- Grip and cable thread of a hand-held glass pH probe.
- Datum: the shoulder where the cable nut seals, up positive.
- Nut: round right-hand thread, 12.4 mm over an 11.3 mm core, two starts, 1.5 mm pitch. It squeezes a 1.8 mm ring on the shoulder to 1.44 mm and must be on within 1.5 turns.
- Brass contact inside: 9 mm waist from -1.5 to 6 mm, 12.7 mm flange below, 10.5 mm rim above. It can't be threaded in afterwards.
- Copper sleeve, 12.7 mm, from -20.5 to -2.5 mm.
- A 12 mm glass shaft is cemented into the mouth at -22.5 mm.
- 400 N mm on the thread, 10 N along the axis.
- The probe may weigh 40 g; the rest weighs 27 g.
- -10 to 100 °C, ethanol. 6,000 a year.

The contact is wider above and below its waist, so the housing is moulded round it and the copper sleeve. That traps the contact without glue. The material is PPS with 40% glass fibre, which stands the heat and ethanol. About 2 cm³ weighs 3.3 g; in brass it would be 17 g and break the limit.

The grip is 16 mm across, with 1.65 mm of wall over the sleeve and a 1.5 mm roof. The wall round the waist is 1.15 mm.

The two ridges stand on a plain 11.3 mm core between 1.5 and 5 mm. They run out at 45°, so the nut meets only the ring. It is tight after (5 − 1.44)/3 = 1.2 turns.

The mould splits along the axis to release the thread. The mouth is 13 mm with 0.5° of draft, which leaves 0.5 mm round the glass for cement.

The model, in CadQuery:

```python
"""Housing. Grip, O-ring seat and S7 thread, moulded round the outer contact and its shield."""

from math import radians, tan
import cadquery as cq

HEAD_D, HEAD_L, HEAD_EDGE = 16, 22.5, 0.4
SPIGOT_D, SPIGOT_L, SPIGOT_EDGE = 11.3, 6, 0.3  # core of the thread and seat of the O-ring: the cable nut clears it down to the shoulder
THREAD_D, THREAD_PITCH, THREAD_STARTS = 12.4, 1.5, 2  # S7 screw head: a round right-hand thread
THREAD_Z, THREAD_TOP, RIDGE_W, RIDGE_R, FLANK = 1.5, 5, 1.1, 0.3, 30
HEAD_BORE, HEAD_ROOF, DRAFT = 13, 1.5, 0.5
SHIELD_D = 12.7
CEMENT_L = 2
SLEEVE_D = 9
EDGE = 0.2
THREAD_LEAD = THREAD_STARTS * THREAD_PITCH
SHIELD_Z = CEMENT_L - HEAD_L


def head_bore_r(z):
    return HEAD_BORE / 2 + (SHIELD_Z - z) * tan(radians(DRAFT))


def thread_ridges():
    """They stand on the spigot and run out at 45 degrees at both ends, so that the nut meets nothing but the O-ring."""
    core, height, slope = SPIGOT_D / 2, (THREAD_D - SPIGOT_D) / 2, tan(radians(FLANK))
    crest, foot = RIDGE_W / 2 - height * slope, RIDGE_W / 2 + EDGE * slope
    section = (
        cq.Sketch()
        .polygon([(core - EDGE, -foot), (THREAD_D / 2, -crest), (THREAD_D / 2, crest), (core - EDGE, foot), (core - EDGE, -foot)])
        .vertices(">X")
        .fillet(RIDGE_R)
    )
    helix = cq.Wire.makeHelix(THREAD_LEAD, SPIGOT_L, core)
    ridge = (
        cq.Workplane("XZ")
        .placeSketch(section)
        .sweep(helix, isFrenet=True)
        .translate((0, 0, THREAD_Z - THREAD_PITCH / 2))
    )
    ridges = ridge
    for k in range(1, THREAD_STARTS):
        ridges = ridges.union(ridge.rotate((0, 0, 0), (0, 0, 1), 360 * k / THREAD_STARTS))
    envelope = (
        cq.Workplane("XZ")
        .polyline([(core - 1, THREAD_Z - 1), (core + 1, THREAD_Z + 1), (core + 1, THREAD_TOP - 1), (core - 1, THREAD_TOP + 1)])
        .close()
        .revolve(360, (0, 0, 0), (0, 1, 0))
    )
    return ridges.intersect(envelope)


ridges = thread_ridges()
housing = (
    cq.Workplane("XZ")
    .polyline([(head_bore_r(-HEAD_L), -HEAD_L), (HEAD_D / 2, -HEAD_L), (HEAD_D / 2, 0), (SPIGOT_D / 2, 0), (SPIGOT_D / 2, SPIGOT_L),
               (SLEEVE_D / 2, SPIGOT_L), (SLEEVE_D / 2, -HEAD_ROOF), (SHIELD_D / 2, -HEAD_ROOF), (SHIELD_D / 2, SHIELD_Z),
               (HEAD_BORE / 2, SHIELD_Z)])
    .close()
    .revolve(360, (0, 0, 0), (0, 1, 0))
)
housing = housing.edges("%CIRCLE").filter(lambda e: abs(e.radius() - HEAD_D / 2) < EDGE).fillet(HEAD_EDGE)
housing = housing.edges("%CIRCLE").filter(lambda e: abs(e.radius() - SPIGOT_D / 2) < EDGE).fillet(SPIGOT_EDGE)

result = housing.union(ridges)
```
